Design the rolling base of a bottle filler's tray, which a belt drives 300 mm fore and aft between round stops whose near faces are 502 mm apart and which stand 124 mm each side of the middle. From its centre, four wheels hang below on M5 bolts at x = ±144.35 and y = ±85 mm, the right-hand pair on eccentrics with 7 mm spigots and 0.6 mm throw; four posts with M5 screws stand on top at x = ±80, y = -62 and 88 mm, and a 24 x 36 mm belt clamp with M3 screws sits at x = -9.5 and 5.5, y = ±12 mm. The posts bring down 85 N, up to 55 N of it on the rear pair, the belt pulls with up to 142 N, alcohol may drip on it, the room between the lift screws is 380 mm wide, and 60 are made a year.

All the neighbours meet at one level, so a flat plate will do: 5052-H32 aluminium, 3 mm, laser-cut without a fold.

The stops fix the length, 502 - 300 = 202 mm. The width of 316 mm leaves 13.6 mm outside the wheel bolts' centres and reaches well past the stops.

Two windows of 90 x 100 mm take out about 140 g and leave a 50 mm strip for the belt clamp. The plate is weakest beside the rear posts, where a strip 51 mm wide less a nut hole remains. Half of their 55 N acts 64 mm from the wheel: 1,770 N mm on 67 mm³ gives 26 MPa, far below yield.

The fixed wheels get close 5.3 mm holes. The eccentrics get 7.2 mm holes shifted 0.6 mm along the track, so that in their middle setting they can press the wheels in or let them out. Posts and clamp screw into clinch nuts.

The model, in build123d:

```python
"""Tray carriage."""

from build123d import *

BORE = {4: 4.3, 5: 5.3}  # ISO 273 fine, in spacers and for the wheel bolts
CLINCH_HOLE = {3: 4.2, 4: 5.4, 5: 6.4, 6: 8.7}
PLATE = 3
WHEEL_OFFSET = 20.35
ECCENTRIC_HOLE = 7.2
ECCENTRIC_THROW = 0.6
SLEEVE_D = 10
Y_RANGE = (-75, 225)
RAIL_X = 124
RAIL_Y = -92
RAIL_STOP = 256
CARRIAGE_LENGTH = 2 * RAIL_STOP - SLEEVE_D - (Y_RANGE[1] - Y_RANGE[0])
CARRIAGE_Y = RAIL_Y - sum(Y_RANGE) / 2
CARRIAGE_WIDTH = 316
Y_WHEELBASE = 170
BED_PILLARS = (160, 150)
TRAY_Y = -154
Y_BELT_X = -2
CLAMP_HOLES = (15, 24)


def grid(dx, dy, x=0, y=0, nx=2, ny=2):
    """Points of a rectangular pattern about (x, y)."""
    return [(x + (i - (nx - 1) / 2) * dx, y + (j - (ny - 1) / 2) * dy) for i in range(nx) for j in range(ny)]


def holes(plane, d, points, depth):
    with Locations(plane), Locations(*points):
        Hole(d / 2, depth)


Y_WHEELS = grid(2 * (RAIL_X + WHEEL_OFFSET), Y_WHEELBASE)  # the left pair, then the pair on eccentrics

with BuildPart() as carriage:
    with BuildSketch():
        RectangleRounded(CARRIAGE_WIDTH, CARRIAGE_LENGTH, 8)
        with GridLocations(140, 0, 2, 1):
            RectangleRounded(90, 100, 12, mode=Mode.SUBTRACT)
    extrude(amount=PLATE)
    holes(Plane.XY, BORE[5], Y_WHEELS[:2], PLATE)
    holes(Plane.XY, ECCENTRIC_HOLE, [(x, y + ECCENTRIC_THROW) for x, y in Y_WHEELS[2:]], PLATE)
    holes(Plane.XY, CLINCH_HOLE[5], grid(*BED_PILLARS, y=TRAY_Y - CARRIAGE_Y), PLATE)
    holes(Plane.XY, CLINCH_HOLE[3], grid(*CLAMP_HOLES, Y_BELT_X), PLATE)

result = carriage.part
```
